This closes the rear of the vane actuator that rolls the robot's tool, and houses its rear bearing. z runs rearward from the chamber's face; angles are about the axis.

- **Housing:** 120 mm outside, 80 mm chamber, a centring rim 116 mm inside and 2.7 mm deep, a 6 mm dowel at 51 mm radius and -90°. Oil passes at x -37, y ±8.
- **Rotor:** 52 mm hub, 45 mm journal. A seal 3.15 mm wide and 53 mm outside lies in the corner between them.
- **Bearing:** taper roller, 45 x 75 x 20 mm, from z 11 to 31. Its cage needs 4 mm of room further in. Radial load 57 kN.
- **Behind it:** the encoder ring ends at z 42, and needs 1 mm to the read head, which is flush in the wrist plate's face. That plate has a 6 mm dowel and a 6 mm diamond pin at 51 mm radius and ±90°, and oil ports at x -52, y ±8, each in a 10 mm O-ring.

Thirteen M8 bolts at 51 mm radius, every 22.5° except ±90° and 180°, clamp everything. Oil at 250 bar. Ten a year.

Chamber, journal and bearing share one axis, so the cover is turned, with its bores cut from the bearing side in one chucking. It is then turned round and set true by the bearing's bore, to cut the spigot and the seal's 53 mm corner. I choose 7075-T6: 57 kN on the bearing's seat is roughly 50 MPa, well within it, and the wrist stays light.

The encoder sets the length: its ring ends at 42 mm and needs 1 mm, so the cover is 43 mm long. A 115.9 mm spigot, 3 mm long, centres it in the housing's rim. The bearing bore is 74.96 mm, tight enough to grip when warm, and runs on to the rear face so that it also houses the encoder ring. Ahead of the bearing, a 67 mm recess, 4 mm deep, gives the cage room.

The oil ways need the most thought. Drilled straight from x -37, they would break into the bearing's bore. They slant outward instead, 3 mm wide and drilled from both faces, and come out at x -52, where their O-rings have solid metal around them. The thirteen 9 mm bolt holes are plain.

CAD program (build123d, mm):

```python
"""Roll rear cover."""

from math import cos, radians, sin
from types import SimpleNamespace as Sizes
from build123d import *

Z = Vector(0, 0, 1)
CLEAR = {3: 3.4, 4: 4.5, 5: 5.5, 6: 6.6, 8: 9, 10: 11, 12: 13.5, 16: 17.5, 20: 22}
SINK = {4: 8, 5: 10, 6: 11, 8: 15, 10: 18, 12: 20, 16: 26, 20: 33}
DOWEL_D = 6
DOWEL_L = 18
LEAD_IN = 0.5
RUN = 0.1
PRESS = 0.02
WARM_FIT = 0.0005  # interference of a steel ring in aluminium, over its diameter: still tight at 60 C
ROLL = Sizes(name="Roll", od=120, rim=2, bore=80, hub=52, vane=12, width=35, root=6.5, bearing=(45, 75, 20), rear=43, front=33, foot=0, pad=0,
             bolt=8, bolt_r=51, bolt_l=120, bolt_sink=8.5, bolts=[22.5 * k for k in range(-7, 8) if abs(k) != 4], square=(38, 8, 0), port_r=37, shim=55,
             taper=(15.5, 4), dust=83, grams=340)
DUST_SUNK = 3
BEARING_SUNK = 2
VANE_PLAY, REGISTER = 0.3, 3  # on the rotor's diameters; length of a cover's spigot
CLOCKING = 90  # angle of the one dowel that clocks each cover; the housing fits one way round only
SEAL_W = 3.15
SEAL_H = 2.5
VALVE_PORT = 8
ROLL_SEAT = 32
ROLL_DOWELS = (90, 270)  # a dowel and a diamond pin set the roll unit on the wrist plate, where there is no spigot
ROLL_MOUTH_R = 52
ROLL_OIL_D = 3
HOLE_CHART = []  # every hole of the pieces built so far, for the shop's drilling programs


def polar(r, angle):
    return r * cos(radians(angle)), r * sin(radians(angle))


def circle_of(r, angles, z=0):
    return [(*polar(r, a), z) for a in angles]


def outline(points):
    """A face from corners (u, v) or (u, v, radius)."""
    if sum(a[0] * b[1] - a[1] * b[0] for a, b in zip(points, [*points[1:], points[0]])) < 0:
        points = points[::-1]
    with BuildSketch(mode=Mode.PRIVATE) as sketch:
        Polygon(*[p[:2] for p in points], align=None)
        for p in points:
            if len(p) > 2:
                fillet(sketch.vertices().sort_by_distance((*p[:2], 0))[0], p[2])
    return sketch.sketch.face()


def turn(points, mode=Mode.ADD):
    """Revolves corners (diameter, z) or (diameter, z, chamfer) about z."""
    corners = []
    for before, p, after in zip([points[-1], *points], points, [*points[1:], points[0]]):
        here = Vector(p[0] / 2, p[1])
        corners += [here + (Vector(q[0] / 2, q[1]) - here).normalized() * p[2] for q in (before, after)] if len(p) > 2 else [here]
    revolve(Plane.XZ * outline([(c.X, c.Y) for c in corners]), Axis.Z, mode=mode)


def groove(inner, outer, z, width):
    turn([(inner, z), (outer, z), (outer, z + width), (inner, z + width)], Mode.SUBTRACT)


def sink_holes(points, along, steps, tip=0, **kind):
    """Holes that enter at the points; steps are (diameter, depth) from the mouth inward."""
    with BuildPart(mode=Mode.PRIVATE) as tool:
        turn([(0, 0), *steps, (0, steps[-1][1] + tip)])
    with Locations(*[Plane(p, z_dir=along) for p in points]):
        add(tool.part, mode=Mode.SUBTRACT)
    HOLE_CHART.extend(dict(at=tuple(Vector(p)), along=tuple(along), **kind) for p in points)


def drill(points, along, d, depth, finish=None):
    sink_holes(points, along, [(d, 0), (d, depth)], d=d, depth=depth, finish=finish)


def ream(points, along, d, depth, lead_in=False):
    mouth = [(d + 2 * LEAD_IN, 0), (d, LEAD_IN)] if lead_in else [(d, 0)]
    sink_holes(points, along, [*mouth, (d, depth)], d=d, depth=depth, finish="ream" if d <= 25 else "bore", lead_in=lead_in)


def spotface(points, along, d, depth):
    drill(points, along, d, depth, "flat")


def counterbore(points, along, d, depth, sunk):
    drill(points, along, CLEAR[d], depth)
    spotface(points, along, SINK[d], sunk)


def warm_seat(outer):
    """The bore for a bearing's outer ring in aluminium."""
    return outer - round(WARM_FIT * outer, 2)


def dowel_holes(s, z, angles=(CLOCKING,)):
    return circle_of(s.bolt_r, angles, z)


def port_holes(s, z):
    return [(-s.port_r, y, z) for y in (-VALVE_PORT, VALVE_PORT)]


def register_d(s):
    """Outside the bolts, which so clamp within the seat."""
    return s.od - 2 * s.rim


def hub_seal_d(s):
    """The hub seal covers the hub's end, and laps the seals of both vanes."""
    return s.hub + 1


def cover_bore(s, rear, length, seals, seat, recess=None, steel=False):
    """Spigot, hub seal's corner, grooves and bearing seat of a cover; recess: diameter and depth of a seal's seat at its mouth."""
    (shaft, outer, _), spigot = s.bearing, register_d(s) - RUN
    bore, relief = outer - PRESS if steel else warm_seat(outer), length - seat - (s.taper[1] if s.taper else 1)
    mouth = length - recess[1] if recess else length
    turn([(0, 0), (spigot, 0, 0.3), (spigot, REGISTER), (0, REGISTER)])
    turn([(0, 0), (shaft + VANE_PLAY, 0), (shaft + VANE_PLAY, relief), (outer - 8, relief), (outer - 8, length - seat),
          (bore, length - seat), (bore, mouth - LEAD_IN), (bore + 2 * LEAD_IN, mouth), (0, mouth)], Mode.SUBTRACT)
    if recess:
        groove(0, recess[0], mouth, recess[1])
    groove(shaft, hub_seal_d(s), 0, SEAL_W)
    for z in seals:
        groove(shaft, shaft + 2 * SEAL_H, z, SEAL_W)
    ream(dowel_holes(s, 0, [-CLOCKING if rear else CLOCKING]), Z, DOWEL_D, DOWEL_L / 2 + 0.5)  # the rear cover lies turned over


rear = True

s, length, face = ROLL, ROLL.rear if rear else ROLL.front, REGISTER
with BuildPart() as cover:
    turn([(0, face), (s.od, face, LEAD_IN), (s.od, length, 1), (0, length)])
    cover_bore(s, rear, length, (), ROLL_SEAT if rear else s.bearing[2] + BEARING_SUNK, None if rear else (s.dust, DUST_SUNK))
    if rear:
        drill(circle_of(s.bolt_r, s.bolts, length), -Z, CLEAR[s.bolt], length)
        ream(dowel_holes(s, length, ROLL_DOWELS), -Z, DOWEL_D, DOWEL_L / 2 + 0.5)
        for x, y, _ in port_holes(s, 0):  # slanted outward, so that the O-rings on their mouths lie clear of the bore
            slant = Vector(ROLL_MOUTH_R + x, 0, -length)
            for mouth, way in ((Vector(-ROLL_MOUTH_R, y, length), slant.normalized()), (Vector(x, y, 0), -slant.normalized())):
                drill([mouth - way], way, ROLL_OIL_D, slant.length / 2 + 2)
    else:
        counterbore(circle_of(s.bolt_r, s.bolts, length), -Z, s.bolt, length, s.bolt_sink)

result = cover.part
```
